This part closes the open side of a robot's upper arm, over two joint drives and their cables, against dust, splashes and hands. The arm's flat seam is the datum, with the shoulder axis at (0, 0) and the elbow axis at (50, 400) mm. Its outline runs at about 60 mm radius round the shoulder, 56 mm round the elbow, and is about 97 mm wide between. The drives' plugs stand up to 46.5 mm above the seam, within 28 mm of each axis, and a cable clip close by the shoulder axis 47.5 mm. The drives' bodies and boards reach 41 mm from each axis, up to 35.5 mm above the seam. The seam has M3 threads at (0, −52.8), (−44.5, 75), (−40.9, 190), (−30.7, 313.9) and (9.7, 426), and 3.4 mm holes for screws from behind at (28, 95) and (41, 315.2). A soft seal, 1 mm thick when squeezed, lies between. The arm is strong enough without this part. Yearly need: 800.

The cover carries no arm load, only knocks, so it is a shell of PC-ABS with a 2.5 mm wall. Injection moulding suits its double curve, and the dome narrows away from the rim, so it leaves the mould in one direction.

The outside continues the arm's outline and rises about 55 mm over the joints, which clears the plugs and the clip. At 41 mm from each axis the inside is still at least 37 mm above the seam, which clears the boards. The rim starts 1 mm above the seam to leave room for the squeezed seal.

Five drafted bosses meet the threads along one edge. Each has a 4.5 mm hole for a metal sleeve, so that the screw doesn't crush the plastic, and a well for the head. Along the other edge two bosses end 30 mm above the seam. Their 4 mm holes take threaded inserts, which standoffs join to the screws from behind.

CAD program (CadQuery, mm):

```python
"""Arm cover. The brief's points are x and z here; the seam lies at y = -106, and the cover rises from it toward -y."""

import math
import cadquery as cq

ARM_LENGTH = 400  # from the shoulder axis to the elbow axis, along z
ELBOW_OFFSET = 50
SHOULDER_SEAM = -48  # y of the arm's round face at each joint, on the side away from the cover
ELBOW_SEAM = -60
COVER_WALL = 2.5  # mouldings
SHOULDER_R = 56.5
ELBOW_R = 54
ARM_SEAM = -106  # y of the seam between the upper arm and its cover
# Heads: seam_r, widest_r, widest_at, length, fullness, blend, taper
SHOULDER_HEAD = (SHOULDER_R, 59.3, SHOULDER_SEAM - ARM_SEAM, 120, 2, 22, 2)
ARM_HEAD = (ELBOW_R, 56, ELBOW_SEAM - ARM_SEAM, 110, 2, 22, 2)
ARM_ROWS = ((-50, 0, 60.3, -162, -60), (10, 0, 60.3, -162, -60), (100, 0, 48.5, -154, -61), (200, 0, 48.5, -150, -63), (300, 0, 47, -151, -64), (400, 0, 56, -161, -64), (460, 0, 56, -161, -64))
ARM_FULLNESS = 2.4
ARM_STRAIGHT = 230
ARM_ARC_R = ((ARM_LENGTH - ARM_STRAIGHT) ** 2 + ELBOW_OFFSET**2) / (2 * ELBOW_OFFSET)
ARM_SPINE = ARM_STRAIGHT + ARM_ARC_R * math.asin((ARM_LENGTH - ARM_STRAIGHT) / ARM_ARC_R)


def rounded_max(a, b, size):
    return max(a, b) + max(size - abs(a - b), 0) ** 3 / (6 * size**2)


def row_at(rows, z):
    """The limb's sizes at height z."""
    size = min(b[0] - a[0] for a, b in zip(rows, rows[1:]))
    rates = [[(v - u) / (b[0] - a[0]) for u, v in zip(a, b)] for a, b in zip(rows, rows[1:])]
    turns = [rounded_max(z - row[0], 0, size) for row in rows[1:-1]]
    return [rows[0][i] + rates[0][i] * (z - rows[0][0]) + sum((q[i] - p[i]) * t for p, q, t in zip(rates, rates[1:], turns)) for i in range(1, 5)]


def ease(t):
    t = min(max(t, 0), 1)
    return t * t * (3 - 2 * t)


def limb_form(rows, x, y, z, wall, fullness, widest):
    middle, half, front, back = row_at(rows, z)
    deep = (widest - front if y < widest else back - widest) - wall
    return ((abs((x - middle) / (half - wall)) ** fullness + abs((y - widest) / deep) ** fullness) ** (1 / fullness) - 1) * (half - wall)


def with_head(limb, head, radius, depth, wall, share):
    """Blends a head into a limb. The blend runs out at the joint's face, which stays a true circle."""
    seam_r, widest_r, widest_at, length, fullness, blend, taper = head
    r = widest_r + (seam_r - widest_r) * max(1 - depth / widest_at, 0) ** taper - wall
    dome = max(depth - widest_at, 0) / (length - widest_at - wall)
    barrel = (((radius / r) ** fullness + dome**fullness) ** (1 / fullness) - 1) * r
    return -rounded_max(-barrel, -limb, max(share * blend * (1 - max(1 - depth / blend, 0) ** 2), 0.1))


def arm_point(along, aside=0):
    """x and z of a point beside the upper arm's spine."""
    turn = max(along - ARM_STRAIGHT, 0) / ARM_ARC_R
    return ARM_ARC_R - (ARM_ARC_R - aside) * math.cos(turn), min(along, ARM_STRAIGHT) + (ARM_ARC_R - aside) * math.sin(turn)


def arm_form(x, y, z, wall):
    along = z if z < ARM_STRAIGHT else ARM_STRAIGHT + ARM_ARC_R * math.atan2(z - ARM_STRAIGHT, ARM_ARC_R - x)
    limb = limb_form(ARM_ROWS, math.dist((x, z), arm_point(min(max(along, 0), ARM_SPINE))), y, along, wall, ARM_FULLNESS, ARM_SEAM)
    if y < ARM_SEAM:
        return limb
    inward = ease((y - ARM_SEAM) / 25)
    if z < ARM_LENGTH / 2:
        return with_head(limb, SHOULDER_HEAD, math.hypot(x, z), SHOULDER_SEAM - y, wall, inward * ease(along / 50))
    return with_head(limb, ARM_HEAD, math.hypot(x - ELBOW_OFFSET, z - ARM_LENGTH), ELBOW_SEAM - y, wall, inward * ease((ARM_SPINE - along) / 50))


def fan(middle, start, crotch, seam, side, count, crowding=1):
    """Section planes that start square to the limb at height start, and swing about the crotch until they lie in the joint's face. A tight blend needs them crowded there."""
    planes, way = [], math.copysign(1, crotch - start)
    for k in range(count + 1):
        t = 1 - (1 - k / count) ** crowding
        z, swing = crotch + (start - crotch) * (1 - t) ** 2, math.pi / 2 * t**2.5
        across = cq.Vector(0, side * math.cos(swing), way * math.sin(swing))
        inside = cq.Vector(0, seam, z) + across * 50
        planes.append((inside + cq.Vector(middle(inside.z), 0, 0), across))
    return planes


def skin_point(form, wall, start, way):
    """Where a ray from a point inside leaves the form."""
    way = way.normalized()
    near, far, line = 0, 10, list(zip(start.toTuple(), way.toTuple()))
    outside = lambda s: form(*(p + s * w for p, w in line), wall) > 0
    while not outside(far):
        near, far = far, far + 10
    for _ in range(18):
        half = (near + far) / 2
        near, far = (near, half) if outside(half) else (half, far)
    return start + way * near


def outline(form, wall, centre, across, points=32):
    """The closed outline of a form in the plane through centre that holds across and X."""
    edge, spans = lambda start, way: skin_point(form, wall, start, way), []
    for way in (across, cq.Vector(1, 0, 0), across):
        a, b = edge(centre, way), edge(centre, -way)
        centre = (a + b) / 2
        spans.append((a - b) * math.copysign(1, across.y or 1) if way is across else a - b)
    turns = [2 * math.pi * k / points for k in range(points)]
    spots = [edge(centre, spans[2] * math.cos(t) + spans[1] * math.sin(t)) for t in turns]
    spots, step = spots * 2, points // 4
    way = lambda k: ((spots[k + 1] - spots[k - 1]) * 8 - spots[k + 2] + spots[k - 2]) / 12
    # Four quarters, tangent but of unlike pace at their joins, so that the loft pairs them corner to corner.
    return cq.Wire.assembleEdges(
        [
            cq.Edge.makeSpline(spots[k : k + step + 1], tangents=[way(k), way(k + step) * 1.01], parameters=list(range(step + 1)), scale=False)
            for k in range(step // 2, points, step)
        ]
    )


def skin(form, planes, wall):
    return cq.Workplane(obj=cq.Solid.makeLoft([outline(form, wall, *plane) for plane in planes]))


def arm_skin(wall=0):
    lower = fan(lambda z: arm_point(z)[0], ARM_LENGTH / 2, SHOULDER_R + 4, SHOULDER_SEAM, -1, 26, 1.3)
    upper = fan(lambda z: arm_point(z)[0], ARM_LENGTH / 2, ARM_LENGTH - ELBOW_R - 4, ELBOW_SEAM, -1, 26, 1.3)
    return skin(arm_form, lower[:0:-1] + upper, wall)


INSERT_D, INSERT_LENGTH = 4, 6  # heat-set, M3


def revolved(profile, x, z):
    """A half section of corners (r, height above the arm's seam), revolved about the line along y through x and z."""
    return (
        cq.Workplane("XY", origin=(x, ARM_SEAM, z))
        .polyline([(-r, -height) for r, height in profile])
        .close()
        .revolve(360, (0, 0, 0), (0, 1, 0))
    )


SQUEEZED = 1
SLEEVE_D = 4.5
DRAFT = math.tan(math.radians(1.5))
SCREW_SEAT = 2.5  # plastic under a cover screw's head
SCREW_WELL_R = 3.1
ARM_BOSS_R = 5.8
ARM_SCREW_INSET = 7.5
ARM_SCREWS = [(0, ARM_SCREW_INSET - row_at(ARM_ROWS, -50)[1]), *(arm_point(s, ARM_SCREW_INSET - row_at(ARM_ROWS, s)[1]) for s in (75, 190, 305, ARM_SPINE))]
ARM_TIES, TIE_ASIDE = (95, 325), 28  # two screws from the back hold the cover's inner edge by standoffs
TIE_BOSS_R = 4
TIE_LENGTH = 30


def arm_ties():
    return [arm_point(s, TIE_ASIDE) for s in ARM_TIES]


def drafted(radius, z0, z1, spot):
    """A pin that widens upward by the mould's draft."""
    return revolved([(0, z0), (radius, z0), (radius + DRAFT * (z1 - z0), z1), (0, z1)], *spot)


def screw_well(spot):
    seat, r = SQUEEZED + SCREW_SEAT, SLEEVE_D / 2
    return revolved([(0, -1), (r, -1), (r, seat), (SCREW_WELL_R, seat), (SCREW_WELL_R + 50 * DRAFT, seat + 50), (0, seat + 50)], *spot)


bosses = cq.Workplane()
for spot in ARM_SCREWS:
    bosses = bosses.union(drafted(ARM_BOSS_R, SQUEEZED, 55, spot))
for tie in arm_ties():
    bosses = bosses.union(drafted(TIE_BOSS_R, TIE_LENGTH, 55, tie))
bosses = bosses.intersect(arm_skin(COVER_WALL / 2))

cover_side = cq.Workplane("XZ", origin=(0, ARM_SEAM - SQUEEZED, 0)).rect(1200, 1200).extrude(100)
cover = arm_skin().intersect(cover_side).cut(arm_skin(COVER_WALL)).union(bosses)
for spot in ARM_SCREWS:
    cover = cover.cut(screw_well(spot))
inserts = (
    cq.Workplane("XZ", origin=(0, ARM_SEAM - TIE_LENGTH, 0))
    .pushPoints(arm_ties())
    .circle(INSERT_D / 2)
    .extrude(INSERT_LENGTH + 1.5)
)

result = cover.cut(inserts)
```
